Below the chamber of a humidified incubator lies an open water reservoir. This part covers it and forms the chamber's floor. Positions are from the chamber's middle, heights from the floor's upper face.

- The side walls stand 787 mm apart. Each has a ledge 21 mm wide, 1 mm below the floor's upper face, with M4 nuts 383 mm out, at depths ±90 and ±270.
- Front and back walls are 666 mm apart.
- Water fittings on the back wall reach up to 16.5 mm below the floor's face.
- The tips of four screws stand 9 mm out of the front wall, up to 16.4 mm below the floor's face.
- It comes out for cleaning through a door opening 790 mm wide, lifted by a finger near the front. A snap bushing for a 22 mm hole protects the finger.
- It carries no shelf load, only spills and a wiping hand.
- Constant condensation from below, up to 60 °C; 70% ethanol above.
- Yearly need: 400.

Wet on both sides and wiped with ethanol, the floor is stainless 304, laser-cut, folded and passivated. At 1 mm it is flexible over the 745 mm between the ledges, so the front and back edges are turned down 13 mm. That raises the second moment of area from 664 × 1³ / 12 = 55 mm⁴ to about 1,300 mm⁴. The flanges still pass 3.5 mm above the water fittings and 3.4 mm above the screw tips at the front.

The sheet is 783 mm wide, which leaves 2 mm at each wall and lets it through the 790 mm opening. The flanges are only 741 mm long, so they end 2 mm short of the ledges and the sheet lies flat on them.

Eight 5 mm holes give the M4 screws 0.5 mm of play all round. The 22 mm hole for the bushing is on the centre line, 89 mm from the front edge, within reach from the door.

The part in FreeCAD (millimetres):

```python
"""Floor plate.

The origin is the middle of the cabinet's front face, at the ground, with Y toward the back.
The chamber's middle is at y = 353, the floor's upper face at z = 201.
"""

import FreeCAD as App
import Part
from FreeCAD import Vector

HANDS = (-1, 1)
CLEAR = 5
LINER_T = 1
LINER_Y = (20, 687)
BACK_WALL = LINER_Y[1] - LINER_T
MID_Y = (LINER_Y[0] + BACK_WALL) / 2
ROOM_X, ROOM_Z = 393.5, (201, 1725)  # 787 x 1524 clear
DUCT_X = ROOM_X + LINER_T
DUCT_D = 664
DUCT_LIP = 22
PULL_HOLE, BUSHING_D = (0, 110), 22

LIP_HOLES = [(s * 383, MID_Y + y) for s in HANDS for y in (-270, -90, 90, 270)]


def block(xs, ys, zs):
    size = [abs(b - a) for a, b in (xs, ys, zs)]
    return Part.makeBox(*size, Vector(min(xs), min(ys), min(zs)))


def about(size, middle=0):
    return middle - size / 2, middle + size / 2


def holes(points, d, z, reach=10):
    return [Part.makeCylinder(d / 2, 2 * reach, Vector(x, y, z - reach)) for x, y in points]


def rounded(xs, ys, zs, radius):
    """Block with its two top edges along X rounded."""
    body = block(xs, ys, zs)
    edges = [e for e in body.Edges
             if e.BoundBox.ZMin > max(zs) - 0.01 and e.BoundBox.YLength < 0.01]
    return body.makeFillet(radius, edges)


def fold(xs, ys, zs, t):
    """Sheet bent down along both sides; the inner radius is one thickness."""
    outer = rounded(xs, ys, zs, 2 * t)
    inner = rounded(xs, (ys[0] + t, ys[1] - t), (zs[0], zs[1] - t), t)
    return outer.cut(inner)


z = ROOM_Z[0]

y0, y1 = about(DUCT_D, MID_Y)
plate = block(about(2 * ROOM_X - 4), (y0 + 2 * LINER_T, y1 - 2 * LINER_T), (z - LINER_T, z))
channel = fold(about(2 * (DUCT_X - DUCT_LIP) - 4), (y0, y1), (z - 13, z), LINER_T)
p = plate.fuse(channel).removeSplitter()
p = p.cut(holes(LIP_HOLES, CLEAR, z) + holes([PULL_HOLE], BUSHING_D, z))

result = p
Part.show(result)
```
